A stepper motor hangs below an aluminium plate and drives a lifting screw by a toothed belt. Design the part that holds the motor.

- Datum: motor axis at its middle position; plate's underside z = 0; x along the belt.
- Plate threads: M4 at x ±18, y ±48 mm.
- Motor: NEMA 23, 57 mm square, pilot 38.1 mm, four screw holes on a 47.14 mm square. Its shaft points up, and its screws come from below.
- Pulley: 36 mm over its flanges. The belt's middle lies 18.5 mm above the motor's face and must be 13.5 mm below the plate.
- The belt leaves toward +x.
- Adjustment along x: at least 5 mm each way.
- Load: motor 1.1 kg; belt pull up to 55 N.
- Dry, closed housing. 100 a year.

The belt's position sets the depth: 13.5 + 18.5 = 32 mm from the plate to the motor's face. A hat section in 2 mm steel bridges that distance in one piece. Its ends are open, so the belt runs out between the two webs. Laser cutting and four bends need no special tools.

The webs are 68 mm apart inside, which clears the pulley and the nuts on the floor. The part is 64 mm long, enough for the 57 mm motor. A 38.3 mm hole centres the motor's pilot. Four 5.4 mm holes take press-in M4 nuts, because nobody can hold loose nuts inside the hat.

Flanges of 20 mm lie against the plate. Their slots let the bracket move 7 mm each way along the belt: inward to slip the belt over the pulley's flanges, outward to tension it. Zinc plating suits the dry housing.

The part in FreeCAD (millimetres):

```python
"""Lift motor bracket. With a NEMA 23 mount.

Turned a quarter from the brief's axes: here y runs along the belt and x across it.
"""

from math import sqrt
import FreeCAD as App
import Part
from FreeCAD import Vector

CLEARANCE = {3: 3.4, 4: 4.5, 5: 5.5, 6: 6.6, 8: 9}
CLINCH = {3: (4.2, 6.3, 1.5), 4: (5.4, 7.9, 2), 5: (6.4, 8.7, 2)}  # shank, body, height
THICK_SHEET = 2
RIM_Z = 168
DECK_T = 12
DECK_Z = RIM_Z + DECK_T
MOTOR_HOLES = 47.14
MOTOR_PILOT = 38.1
PULLEY_L = 21
PULLEY_GAP = 4
BRACKET_FLANGE, TAKE_UP = 20, 14
LIFT_BRACKET_L, LIFT_BRACKET_INSIDE, LIFT_SLOTS = 64, 68, (96, 36)
SCREW_JOURNAL_L = 36
SUPPORT_L = 17
SCREW_Z = DECK_Z + SUPPORT_L
LIFT_PULLEY_Z = SCREW_Z - SCREW_JOURNAL_L - PULLEY_L
LIFT_BRACKET_DEEP = RIM_Z - (LIFT_PULLEY_Z - PULLEY_GAP)


def corners_of(x_span, y_span, centre=(0, 0)):
    return [(centre[0] + i * x_span / 2, centre[1] + j * y_span / 2) for i in (-1, 1) for j in (-1, 1)]


def folded(y, corners):
    """Section of a folded sheet at y, from its square corners (x, z, radius)."""
    points = [Vector(x, y, z) for x, z, _ in corners]
    edges = []
    last = points[-1]
    for i, p in enumerate(points):
        radius = corners[i][2]
        if radius == 0:
            edges.append(Part.LineSegment(last, p).toShape())
            last = p
            continue
        back = (points[i - 1] - p).normalize()
        ahead = (points[(i + 1) % len(points)] - p).normalize()
        start, end = p + back * radius, p + ahead * radius
        middle = p + (back + ahead) * (radius * (1 - 1 / sqrt(2)))
        edges.append(Part.LineSegment(last, start).toShape())
        edges.append(Part.Arc(start, middle, end).toShape())
        last = end
    return Part.Face(Part.Wire(edges))


def bracket_outline(inside, depth):
    """The inside radius of each bend is one thickness."""
    t = THICK_SHEET
    inner, outer = inside / 2, inside / 2 + t
    edge = outer + BRACKET_FLANGE
    return [
        (-edge, 0, 0),
        (-inner, 0, 2 * t),
        (-inner, t - depth, t),
        (inner, t - depth, t),
        (inner, 0, 2 * t),
        (edge, 0, 0),
        (edge, -t, 0),
        (outer, -t, t),
        (outer, -depth, 2 * t),
        (-outer, -depth, 2 * t),
        (-outer, -t, t),
        (-edge, -t, 0),
    ]


def slot(x, y, travel, width, depth):
    """Cutter for a slot along y, from z = 0 down."""
    r, h = width / 2, travel / 2
    a, b = Vector(x + r, y - h, 0), Vector(x + r, y + h, 0)
    c, d = Vector(x - r, y + h, 0), Vector(x - r, y - h, 0)
    wire = Part.Wire([
        Part.LineSegment(a, b).toShape(),
        Part.Arc(b, Vector(x, y + h + r, 0), c).toShape(),
        Part.LineSegment(c, d).toShape(),
        Part.Arc(d, Vector(x, y - h - r, 0), a).toShape(),
    ])
    return Part.Face(wire).extrude(Vector(0, 0, -depth))


length = LIFT_BRACKET_L
inside = LIFT_BRACKET_INSIDE
depth = LIFT_BRACKET_DEEP
spigot = MOTOR_PILOT
holes = corners_of(MOTOR_HOLES, MOTOR_HOLES)
hole_d = CLINCH[4][0]
slots = corners_of(*LIFT_SLOTS)

bracket = folded(-length / 2, bracket_outline(inside, depth)).extrude(Vector(0, length, 0))

down = Vector(0, 0, -1)
cutters = [Part.makeCylinder(spigot / 2 + 0.1, depth + 1, Vector(0, 0, 0), down)]
cutters += [Part.makeCylinder(hole_d / 2, depth + 1, Vector(x, y, 0), down) for x, y in holes]
cutters += [slot(x, y, TAKE_UP, CLEARANCE[4], depth) for x, y in slots]
for cutter in cutters:
    bracket = bracket.cut(cutter)

result = bracket
Part.show(result)
```
